Please design the left side member of a wheelchair seat that tips out of the way when the patient is raised. Datum is the seat's pivot, with a rearward and b up, square to the cushion.

- Pivot at 0, 0: a 14 mm journal in a flanged bush with a 16 mm seat, 11 mm long, its flange inboard.
- Three 16 mm cross bars with M6 threads in their ends, at a = -422, -290 and -80, all at b = -107. They carry the cushion.
- Link standoff at a = -238, b = -117, on the outboard face: a spigot of 16 mm, 2.8 mm long, with an M6 screw through it.

The bars end 194 mm from the chair's middle, and a fixed bracket starts at 214 mm; the member moves between the two. The worst load is 650 N down at the cushion's front edge, a = -456. The link then pulls up and rearward with 1.7 kN, 232 mm from the chair's middle. Indoor use, 200 a year.

The link holds the member in its middle, so the load at the front edge bends it on both sides of that point. I mill it from 12 mm 6061-T6 plate, which leaves 8 mm to the fixed bracket. Countersunk screws for the bars keep the outboard face flush there.

The long part is 34 mm deep, with windows 14 mm high that leave 10 mm above and below. The highest in-plane stress is in the window just behind the link: 113 N m of bending gives 53 MPa, and the shear across the window brings it to about 105 MPa, against a yield of 240.

A lug of 15 mm radius reaches down round the link's point. It has a 16 mm seat, 3 mm deep, and an M6 thread through the plate. The link pulls 32 mm outside the plate's middle, and this twist of 54 N m needs a load test. Outer edges are rounded by 2 mm.

The model, in FreeCAD:

```python
"""Seat rail left."""

import FreeCAD as App
import Part
from FreeCAD import Vector
from math import acos, atan2, cos, degrees, dist, radians, sin

CLEAR = {3: 3.4, 4: 4.5, 5: 5.5, 6: 6.6, 8: 9}  # ISO 273 clearance holes
COUNTERSINK = {3: 6.72, 4: 8.96, 5: 11.2, 6: 13.44, 8: 17.92}  # for ISO 10642 heads
LEAD_IN = 0.4


def polar(radius, angle, centre=(0, 0)):
    return centre[0] + radius * cos(radians(angle)), centre[1] + radius * sin(radians(angle))


def heading(a, b):
    return degrees(atan2(b[1] - a[1], b[0] - a[0]))


BUSH_D = 16
SLEEVE_SPIGOT = 3
PLATE_R = 2
RAIL_T = 12
SEAT_BARS = (-422, -290, -80)
SEAT_BAR_AT = -107
SEAT_LINK_LOW = (-238, -117)
PLUS_Z = Vector(0, 0, 1)
MINUS_Z = Vector(0, 0, -1)


def closed(runs):
    """A face from (start, middle, end) arcs or corners, with straight lines between them."""
    edges = []
    for (start, middle, end), following in zip(runs, runs[1:] + runs[:1]):
        if dist(start, end) > 1e-6:
            edges.append(Part.Arc(Vector(*start), Vector(*middle), Vector(*end)).toShape())
        if dist(end, following[0]) > 1e-6:
            edges.append(Part.LineSegment(Vector(*end), Vector(*following[0])).toShape())
    return Part.Face(Part.Wire(edges))


def belt(*circles):
    """The outline that runs anticlockwise from circle to circle (x, y, radius); a negative radius is a hollow."""
    normals = [heading(a, b) - degrees(acos((a[2] - b[2]) / dist(a[:2], b[:2]))) for a, b in zip(circles, circles[1:] + circles[:1])]
    runs = []
    for (x, y, radius), arrive, leave in zip(circles, normals[-1:] + normals[:-1], normals):
        sweep = (leave - arrive) % 360 if radius >= 0 else -((arrive - leave) % 360)
        runs.append(tuple(polar(radius, arrive + sweep * f, (x, y)) for f in (0, 0.5, 1)))
    return closed(runs)


def slot(a, b, width):
    return belt((*a, width / 2), (*b, width / 2))


def rims(plate, top):
    """The edges round a plate's two faces."""
    return [e for e in plate.Edges if abs(abs(e.CenterOfMass.z) - top) < 1e-4]


def holes(part, points, way, diameter, depth, lead_in=0):
    """Holes from places on a face; way points out of it."""
    for point in points:
        part = part.cut(Part.makeCylinder(diameter / 2, depth, point, -way))
        if lead_in:
            part = part.cut(Part.makeCone(diameter / 2 + lead_in, diameter / 2, lead_in, point, -way))
    return part


def countersunk(part, points, way, size, depth):
    return holes(part, points, way, CLEAR[size], depth, (COUNTERSINK[size] - CLEAR[size]) / 2)


def seat_rail_outline():
    middle, (lug_a, lug_b) = SEAT_BAR_AT + 5, SEAT_LINK_LOW
    outline = belt((-428, middle, 17), (lug_a - 34, middle - 47, -30), (lug_a, lug_b, 15), (lug_a + 34, middle - 47, -30), (-78, middle + 23, 40), (0, 0, 17), (-92, middle + 47, -30))
    slots = [slot((a, middle), (b, middle), 14) for a, b in ((-402, -366), (-344, -312), (-208, -166), (-144, -104))]
    slots.append(slot((-49, -78), (-18, -29), 13))
    return outline.cut(slots).Faces[0]


def make_seat_rail_left():
    top = RAIL_T / 2
    rail = seat_rail_outline().translated(Vector(0, 0, -top)).extrude(Vector(0, 0, RAIL_T))
    rail = rail.makeFillet(PLATE_R, rims(rail, top))
    rail = holes(rail, [Vector(0, 0, -top)], MINUS_Z, BUSH_D, RAIL_T, LEAD_IN)
    rail = countersunk(rail, [Vector(a, SEAT_BAR_AT, top) for a in SEAT_BARS], PLUS_Z, 6, RAIL_T)
    rail = holes(rail, [Vector(*SEAT_LINK_LOW, top)], PLUS_Z, BUSH_D, SLEEVE_SPIGOT, LEAD_IN)
    rail = holes(rail, [Vector(*SEAT_LINK_LOW, top)], PLUS_Z, 6, RAIL_T)
    return rail


result = make_seat_rail_left()
Part.show(result)
```
